- Left shell of a toy car's gearbox. It also carries a robot's hip. 200,000 a year.
- Datum: joint face y 0, left is -y; x from 67 mm behind the front axle; z from the floor.
- In the joint face: upright 2 mm shafts at x -10 and 5; motor 20.1 x 15.1 x 25, axis z 34, front x 22.5.
- Crank: 8 mm journal at x 27.8, z 46.3, 13 N. Its gear's near face, at y 11.4, needs an end stop on this half.
- Worm wheel: 3.15 mm bore, x 15, z 44.9.
- Hip: 2 mm pin at x -1, z 59.5, 17 N. The leg passes at y -13.3 to -15.8, and its heel lands at x -5.8, z 45 to 47, with 15 N.
- A 3 mm thick link on the centre line turns on a 2 mm pin at x -18.1, z 32.2.
- Chassis: top z 22.2, and 24.5 behind x 12.3; 6.05 mm hole round x -10 from z 20.7 up; post at x 4, y -17.4, top z 31.2.
- Grease stays in, fingers out.

With the upright shafts and the motor lying in the joint face, everything but the crank can be laid into this half and closed from the other side. The crank's arm lies outside, so it goes in first, through its hole from outside. This half is an ABS moulding with 1.3 mm walls, 13 mm deep, so the robot's leg passes 0.3 mm away.

The hip stands on a hollow tower of that full depth, because the child's pull arrives there. A block on its flank reaches out in front of the heel.

The crank's hole is thickened to 3 mm. At 13 N that gives 13 / (8 x 3) = 0.5 MPa, which greased plastic takes. The worm wheel turns on a 3 mm peg on top of a stouter post, cored from outside.

The link's ear stands 1.8 mm from the joint face, which leaves it 0.3 mm of play. Half a spigot centres the box in the chassis, and one gusseted foot takes a screw on the post.

Three 3.8 mm spigots locate the other half round its screws. Slots of 1.4 mm beside the motor let heat out but no finger in.

The part in build123d (millimetres):

```python
"""Left gearbox half."""

import math
from build123d import *

CUT = Mode.SUBTRACT
X, Y, Z = Vector(1, 0, 0), Vector(0, 1, 0), Vector(0, 0, 1)
SIDES = (-1, 1)
WALL = 1.5
THIN = 1.3
GLUE = 0.05
DRAFT, SLIGHT = 1, 0.6  # degrees of draft; the box's own walls have the slight one
COVE, ROOT = 0.75, 0.6  # radii of the inside corners between walls, and at the roots of ribs and bosses
PIN_PRESS = 1.98
PIN_RUN = 2.2
SCREW, SCREW_L, PILOT, CLEAR, BOSS = 2.3, 6, 1.84, 2.6, 5  # small tapping screw and its holes
SEAT = SCREW_L - 2 * SCREW  # the most that it clamps, to leave two diameters of thread
HIP = (-1, 59.5)
LUG_Y = 13.3
LUG_W = 2.5
HEEL_X = -5.8
HEEL_Z = (44.8, 46.8)
LIFT = (19.3, 38.7)  # how far, along x and z, the link lifts the toy's cannon out of the closed car
REAR_TOP = (-37.5, 66)
REAR_LINK = 39
EAR_Y = (1.8, 5)
MODULE = 0.5
CROWN_T = 40
CROWN_PINION_T = 18
SPINDLE_T = 42
WHEEL_T = 28
WHEEL_PINION_T = 8
CRANK_T = 44
WORM_D = 6
CLOSER = 0.1
SPINDLE_X, MOTOR_Z, WORM_WHEEL_Z, CRANK_RISE = -10, 34, 44.9, 6
CROWN_X = SPINDLE_X + MODULE * (CROWN_PINION_T + SPINDLE_T) / 2
MOTOR_X = CROWN_X + MODULE * CROWN_T / 2 + 7.5
WORM_WHEEL = (CROWN_X + (WORM_D + MODULE * WHEEL_T) / 2, WORM_WHEEL_Z)
JOURNAL = 8
HUB = 8.2
CRANK_GEAR_Y = (11.4, 14.6)
CLUTCH_D = 12
SPIGOT, HIP_TUBE, WHEEL_PEG, WHEEL_JOURNAL, WHEEL_W = 6, 5, 3, 2.4, 2.5
GEAR_Z = 24.3
BEARING_Z = (39.4, 41.4)
BOX_Y, BOX_BULGE, BOX_Z = 13, 16.3, 22.2
BOX_BEND = THIN + COVE  # the outside radius of its corners
TOWER = [(-9.5, 40), (-9.5, 47.2, BOX_BEND), (-5.1, 49.4, COVE), (-5.1, 56.2), (-3.2, 60.2), (1.3, 59), (-0.8, 49.1, COVE)]  # carries the hip over the gearbox's whole width
BOX = [(-22.9, BOX_Z, BOX_BEND), (-22.9, 28.6, BOX_BEND), (-8.1, 28.6, COVE), (-8.1, 34), *TOWER, (6.5, 49.1, COVE), (10.5, 54, BOX_BEND), (16.5, 54.5), (21.8, 59.7, 5), (33.6, 59.7, 6), (41, 52.4, 6), (41, 43, COVE),
       (49, 43, BOX_BEND), (49, 25, BOX_BEND), (12, 25, COVE), (12, BOX_Z, BOX_BEND)]
BOX_SCREWS, BOX_FEET, FOOT_Z = [(-26, 25.3), (-3, 43.5), (44.8, 46.8)], [(4, -17.4), (4, 17.4), (44, 17.4)], 31.2
BOX_VENTS, BOX_VENT_Z = (24.5, 30, 32.7, 35.4), (28, 31.6)  # slots beside the motor
NEST, NEST_L = 3.8, 0.6  # the spigot round each gearbox screw
WELL_Z = 20.7
MOTOR_D = 20.1
MOTOR_FLATS = 15.1
MOTOR_L = 25
MOTOR_BOSS = 6.1


def top(z):
    """Sketch plane seen from above: (x, y); it grows upward."""
    return Plane.XY.offset(z)


def side(y):
    """Sketch plane seen from the car's left: (x, z); it grows toward -y."""
    return Plane.XZ.offset(-y)


def front(x):
    """Sketch plane across the car: (y, z); it grows toward the tail."""
    return Plane.YZ.offset(x)


def rect(u0, u1, v0, v1):
    return [(u0, v0), (u1, v0), (u1, v1), (u0, v1)]


def polar(centre, radius, angle):
    return centre[0] + radius * math.cos(math.radians(angle)), centre[1] + radius * math.sin(math.radians(angle))


def grown(points, by):
    """The outline moved outward. A third number is a corner's radius."""
    turn = math.copysign(1, sum(a[0] * b[1] - b[0] * a[1] for a, b in zip(points, points[1:] + points[:1])))
    out = []
    for a, p, b in zip(points[-1:] + points[:-1], points, points[1:] + points[:1]):
        u, v = (Vector(p[:2]) - Vector(a[:2])).normalized(), (Vector(b[:2]) - Vector(p[:2])).normalized()
        moved = Vector(p[:2]) + (u + v).cross(Z) * (turn * by / (1 + u.dot(v)))
        out.append((moved.X, moved.Y, *(max(r + by * math.copysign(1, turn * u.cross(v).Z), 0.05) for r in p[2:])))
    return out


def contour(plane, points):
    """A closed wire of lines, with an arc at each corner that has a radius."""
    bends = []
    for a, p, b in zip(points[-1:] + points[:-1], points, points[1:] + points[:1]):
        at, r = Vector(p[:2]), p[2] if len(p) > 2 else 0
        u, v = (Vector(a[:2]) - at).normalized(), (Vector(b[:2]) - at).normalized()
        half = math.radians(u.get_angle(v)) / 2
        bends.append([at + u * (r / math.tan(half)), at + (u + v).normalized() * (r / math.sin(half) - r), at + v * (r / math.tan(half))] if r else [at])
    edges = []
    for here, after in zip(bends, bends[1:] + bends[:1]):
        edges += [Edge.make_three_point_arc(*here)] if len(here) > 1 else []
        edges += [Edge.make_line(here[-1], after[0])] if (here[-1] - after[0]).length > 1e-5 else []
    return plane * Wire(edges)


def tiers(plane, *levels):
    """A solid through outlines at several heights over the plane: (height, outline), ..."""
    return Solid.make_loft([contour(plane.offset(h), points) for h, points in levels], ruled=True)


def prism(plane, points, height, draft=0):
    """An outline extruded from the plane; it narrows by the draft as it goes."""
    if not draft:
        return Solid.extrude(Face(contour(plane, points)), plane.z_dir * height)
    return tiers(plane, (0, points), (height, grown(points, -abs(height) * math.tan(math.radians(draft)))))


def rod(at, way, d, length, draft=0):
    """A round bar from a point along a direction; it narrows by the draft as it goes."""
    plane = Plane(at, z_dir=way)
    return Solid.make_cone(d / 2, d / 2 - length * math.tan(math.radians(draft)), length, plane) if draft else Solid.make_cylinder(d / 2, length, plane)


def pad(plane, points, height, draft=DRAFT):
    add(prism(plane, points, height, draft))


def pocket(plane, points, depth, draft=DRAFT):
    add(prism(plane, points, depth, draft), mode=CUT)


def boss(at, way, d, length, draft=DRAFT):
    add(rod(at, way, d, length, draft))


def pilot(at, way, d, depth):
    """The room of a pilot hole for a tapping screw."""
    return rod(Vector(at) - Vector(way) * 0.1, way, d, depth + 0.1, SLIGHT)


def press_room(at, way, depth):
    """The hole that a knurled pin is pressed into, from its mouth, and its lead-in."""
    mouth = Vector(at) - Vector(way) * 0.2
    return [rod(mouth, way, PIN_PRESS, depth + 0.2), rod(mouth, way, PIN_PRESS + 0.8, 0.7, 35)]


def corners(solid, way=-1, least=45, where=lambda edge: True):
    """Of the edges that are asked for, those where its faces meet in a sharp inside corner, or for way = 1 in an outside one."""
    met, found, asked = {}, ShapeList(), set(filter(where, solid.edges()))
    for face in solid.faces():
        for edge in filter(asked.__contains__, face.edges()):
            normal = face.normal_at(edge @ 0.5)
            if edge in met and normal.get_angle(met[edge]) > least and normal.cross(met[edge]).dot(edge % 0.5) * way > 0:
                found.append(edge)
            met[edge] = normal
    return found


def lying(edges, plane):
    """Those of the edges that lie in the plane."""
    return [e for e in edges if all(abs(plane.to_local_coords(e @ t).Z) < 0.01 for t in (0, 0.4, 1))]


def eased(solid, plane, radius):
    """The solid with its edges in the plane rounded."""
    return solid.solid().fillet(radius, lying(solid.edges(), plane))


def rooted(solid, plane, radius=ROOT):
    """What stands above the plane of a rib or boss, with a fillet all round its root."""
    box = plane.to_local_coords(solid).bounding_box()
    floor = prism(plane, grown(rect(box.min.X, box.max.X, box.min.Y, box.max.Y), 3), min(box.min.Z, 0) - 1)
    joined = (floor + solid).solid()
    return joined.fillet(radius, lying(corners(joined), plane)) - floor


def slot(a, b, width):
    """The outline of a round-ended bar from a to b."""
    along = (Vector(b) - Vector(a)).normalized() * (width / 2)
    across = Z.cross(along)
    return [(p.X, p.Y, width / 2) for p in (Vector(a) - along - across, Vector(b) + along - across, Vector(b) + along + across, Vector(a) - along + across)]


def stroke(a, b, width):
    """The outline of a square-ended bar from a to b."""
    across = Z.cross(Vector(b) - Vector(a)).normalized() * (width / 2)
    return [(p.X, p.Y) for p in (Vector(a) - across, Vector(b) - across, Vector(b) + across, Vector(a) + across)]


def moved(points, du, dv):
    return [(p[0] + du, p[1] + dv, *p[2:]) for p in points]


def at_y(point, y):
    """A point of the side view, at y."""
    return Vector(point[0], y, point[1])


def pivot(top_point, length):
    """Where a link of that length is footed, so that it carries its point of the cannon through LIFT."""
    half = Vector(LIFT) / 2
    foot = Vector(top_point) - half + half.normalized().cross(Z) * math.sqrt(length**2 - half.length**2)
    return foot.X, foot.Y


REAR_FOOT = pivot(REAR_TOP, REAR_LINK)
CRANK = polar(WORM_WHEEL, MODULE * (WHEEL_PINION_T + CRANK_T) / 2 - CLOSER, CRANK_RISE)


def box_bulge():
    """The right half's pocket for the crank gear and its pinion."""
    return [(10.5, 41, BOX_BEND), (10.5, 48.5, BOX_BEND), (21.9, 59.5, 5), (33.5, 59.5, 6), (40.9, 52.3, 6), (40.9, 40.2, 6), (33.5, 33, 6), (21.5, 33, 5)]


def box_room(s, wall=THIN):
    return prism(side(-s * 0.1), grown(BOX, -wall), -s * (BOX_Y - wall + 0.1), SLIGHT)


def bulge_room(wall=THIN):
    return prism(side(BOX_Y - 3), grown(box_bulge(), -wall - 0.12), -(BOX_BULGE - wall - BOX_Y + 3), SLIGHT)


s = -1

base, deep, way = side(0), -s * (BOX_Y - 0.6), Y * s
floor, flank = Plane(way * (BOX_Y - THIN), X, -way), Plane(way * BOX_Y, X, way)
with BuildPart() as half:
    pad(base, BOX, -s * BOX_Y, SLIGHT)
    add(box_room(s), mode=CUT)
    for outline in (rect(TOWER[0][0] + 0.8, CROWN_X + 2.8, *BEARING_Z), rect(MOTOR_X - 1.4, MOTOR_X - 0.1, 25.5, 38.4 if s < 0 else 34.2)):  # the worm's bearing, the motor's front wall
        pad(base, outline, deep, -SLIGHT * 0.9)
    for x in (MOTOR_X + 5, MOTOR_X + 16):  # cradle ribs
        pad(side(s * 6), rect(x - 0.6, x + 0.6, 25.5, 33.9), deep + s * 6, -SLIGHT)
    boss(at_y(HIP, 0), way, HIP_TUBE, BOX_Y, SLIGHT)
    boss(at_y(BOX_SCREWS[1], 0), way, BOSS + 1.6 * (s > 0), BOX_Y - 0.6, -SLIGHT)  # the middle screw stands inside the tower
    fillet(corners(half.part, where=lambda e: abs((e % 0.5).Y) > 0.9), COVE)
    fillet(corners(half.part, where=lambda e: lying([e], floor)), ROOT)
    if s > 0:
        pad(side(BOX_Y - 1), grown(box_bulge(), -0.1), -(BOX_BULGE - BOX_Y + 1), SLIGHT)
        add(eased(bulge_room(), side(BOX_BULGE - THIN), 0.4), mode=CUT)  # a smaller radius, to clear the pinion
    can = rod((MOTOR_X + 2, 0, MOTOR_Z), X, MOTOR_D + 0.15, MOTOR_L - 6) & prism(top(MOTOR_Z - MOTOR_FLATS / 2), rect(0, 60, -15, 15), MOTOR_FLATS + 0.1)
    terminals = prism(side(-s * 0.1), rect(MOTOR_X + MOTOR_L - 1, 51, MOTOR_Z - 3.2, MOTOR_Z + 3.2), -s * 8.6, SLIGHT)  # and the rear bearing
    add([can, rod((MOTOR_X - 3, 0, MOTOR_Z), X, MOTOR_BOSS + 0.1, 4), terminals], mode=CUT)
    spigot = rod((SPINDLE_X, 0, WELL_Z), Z, SPIGOT - 0.1, BOX_Z + 0.5 - WELL_Z) & prism(base, rect(-40, 60, 10, 70), -s * 20)  # in the chassis
    thrust = [prism(base, rect(x - 2.4, x + 2.4, BOX_Z + 0.5, GEAR_Z - 0.25), deep, -SLIGHT) for x in (SPINDLE_X, CROWN_X)]  # pads of the upright shafts
    block = prism(side(s * (BOX_Y - 0.5)), [(TOWER[0][0] + 0.3, 41), (HEEL_X - GLUE, 41), (HEEL_X - GLUE, HEEL_Z[1]), (TOWER[0][0] + 0.3, HEEL_Z[1] - 0.5)], -s * (LUG_Y + LUG_W - BOX_Y + 0.5), SLIGHT)  # stops the robot's heel
    x, z = REAR_FOOT
    ear = prism(side(s * EAR_Y[0]), [(x - 3.6, 28), (x + 3.6, 28), (x + 2.6, z + 2.6, 2.4), (x - 2.6, z + 2.6, 2.4)], -s * (EAR_Y[1] - EAR_Y[0]), SLIGHT)  # of the rear link
    add([spigot, *thrust, block, ear])
    add([rod((SPINDLE_X, 0, WELL_Z - 1), Z, PIN_RUN - 0.1, 10), rod((CROWN_X, 0, BOX_Z - 1), Z, PIN_RUN - 0.1, BEARING_Z[1] - BOX_Z + 2), rod(at_y(HIP, -s * 0.1), way, PIN_RUN + 0.2, BOX_Y + 0.2, SLIGHT),
         *press_room(at_y(REAR_FOOT, s * EAR_Y[1]), -way, EAR_Y[1]), *[prism(side(s * (BOX_Y + 0.1)), slot(*[(x, z) for z in BOX_VENT_Z], 1.4), s * (THIN + 0.3)) for x in BOX_VENTS]], mode=CUT)
    lugs, holes = [], []
    for at, towards in zip(BOX_SCREWS, (3.6, 0, -4.2)):
        if towards:
            lugs += [prism(base, stroke(at, (at[0] + towards, at[1]), 4.6), -s * WALL), rod(at_y(at, 0), way, *((BOSS, SCREW_L, DRAFT) if s < 0 else (BOSS + 0.4, NEST_L + SEAT)))]
        if s < 0:
            lugs += [rod(at_y(at, 0), Y, NEST, NEST_L)]  # locates the other half
            holes += [pilot(at_y(at, NEST_L), way, PILOT, SCREW_L + NEST_L + 0.1 if towards else BOX_Y - 0.6)]
        else:
            spare = (Vector(at) - Vector(BOX_SCREWS[1])) * 0.005  # the middle seat is round, the outer ones are slots
            holes += [rod(at_y(at, NEST_L + SEAT), way, *((BOSS, 3) if towards else (BOSS - 0.3, BOX_Y, -SLIGHT))), rod(at_y(at, -1), way, CLEAR, 4),
                      prism(base, slot(Vector(at) - spare, Vector(at) + spare, NEST + 0.05), -NEST_L - 0.1) if towards else rod(at_y(at, 0), way, NEST + 0.05, NEST_L + 0.1)]
    add(lugs)
    add(holes, mode=CUT)
    for x, y in (at for at in BOX_FEET if at[1] * s > 0):
        foot, z = [(x - 4.9, s * (BOX_Y - 0.5)), (x - 4.8, y + s * 3.6), (x + 4.8, y + s * 3.6), (x + 4.9, s * (BOX_Y - 0.5))], FOOT_Z + SEAT
        sole = prism(top(FOOT_Z - 1), foot, 4) & prism(side(s * (BOX_Y - 1)), rect(x - 6, x + 6, FOOT_Z - 0.04, z + 0.03), -s * 10, SLIGHT)
        gussets = prism(front(x - 6), [(s * (BOX_Y - 0.6), z - 0.5), (y + s * 3.4, z - 0.5), (s * (BOX_Y - 0.6), z + 7)], 12)
        ribs = (sole, *[gussets & prism(side(s * (BOX_Y - 1)), moved(rect(-0.6, 0.6, 25, 45), x + edge * 4.2, 0), -s * 10, DRAFT) for edge in SIDES])
        add([rooted(rib, flank) & prism(base, BOX, -s * 22, SLIGHT) for rib in ribs])
        pocket(top(FOOT_Z - 2), [(x - CLEAR / 2, y - s * CLEAR / 2, 1.25), (x + CLEAR / 2, y - s * CLEAR / 2, 1.25), (x + CLEAR / 2 + 0.2, y + s * 6), (x - CLEAR / 2 - 0.2, y + s * 6)], 6, 0)
    if s < 0:
        bearing = rod(at_y(CRANK, -BOX_Y + 0.5), Y, JOURNAL + 2.8, 2.5)
        finger = rod(at_y(polar(CRANK, CLUTCH_D / 2 + 2.5, 45), -BOX_Y + 0.5), Y, 3.2, BOX_Y + CRANK_GEAR_Y[0] - 0.7, SLIGHT)  # takes the crank gear's end thrust
        post = rod(at_y(WORM_WHEEL, -BOX_Y + 0.5), Y, 4.6, BOX_Y - 0.6 - WHEEL_W / 2, DRAFT)  # the worm wheel turns on its peg
        add([*[rooted(stud, floor) for stud in (bearing, finger, post)], rod(at_y(WORM_WHEEL, -WHEEL_W), Y, WHEEL_PEG, 5.5, SLIGHT)])
        add([rod(at_y(CRANK, -BOX_Y - 1), Y, JOURNAL + 0.2, 5), rod(at_y(WORM_WHEEL, -BOX_Y - 0.1), Y, 2.2, 8, DRAFT)], mode=CUT)
    else:
        add([rod(at_y(CRANK, BOX_Y), Y, HUB + 0.2, 5), rod(at_y(WORM_WHEEL, BOX_Y), Y, WHEEL_JOURNAL + 0.15, 5)], mode=CUT)

result = half.part
```
